Each wheel of a mine rover has a bearing behind an open bore in its outer cover, and something must close that bore against water and grit. The bore is 28 mm in diameter. Measured inward from the cover's flat outer face, which is 44 mm across, the bearing and the end of the fixed axle both lie 5 mm deep. The closure turns with the cover and must not touch the axle. It carries no working load but may scrape along rock walls. It needn't come off for normal service. Four wheels a rover make 100 pieces a year.

A plug with a flange does this in one piece. The plug is 27.9 mm in diameter, which leaves 0.05 mm a side for the adhesive that holds and seals it. It goes 4.5 mm deep, so 0.5 mm remains to the standing axle.

The flange is 38 mm across and 2 mm thick. It stops the plug at the right depth, covers the glue line and stays within the cover's 44 mm face. A chamfer of 1 mm on its rim helps it slide off rock. A button, 12 mm across, stands 1.5 mm proud in the middle.

I turn it from 6061 bar and anodise it black. Aluminium survives scraping better than a thin plastic cap, and a simple turned shape needs no tool.

The part in CadQuery (millimetres):

```python
"""Hub cap. It is turned about z, which points out of the wheel; the cover's flat outer face lies at z = 40 (BOSS_FACE)."""

import cadquery as cq

BOSS_FACE = 40
BEARING_W = 9
CAP_BORE = 28
OUTER_BEARING_Z = 26

AXLE_TOP = OUTER_BEARING_Z + BEARING_W

cap = (
    cq.Workplane("XY", origin=(0, 0, AXLE_TOP + 0.5))
    .circle((CAP_BORE - 0.1) / 2)
    .extrude(BOSS_FACE - AXLE_TOP - 0.5)
    .faces("<Z")
    .edges()
    .chamfer(0.5)
    .faces(">Z")
    .workplane()
    .circle(19)
    .extrude(2)
    .faces(">Z")
    .edges()
    .chamfer(1)
    .faces(">Z")
    .workplane()
    .circle(6)
    .extrude(1.5)
    .faces(">Z")
    .edges()
    .chamfer(0.5)
)

result = cap
```
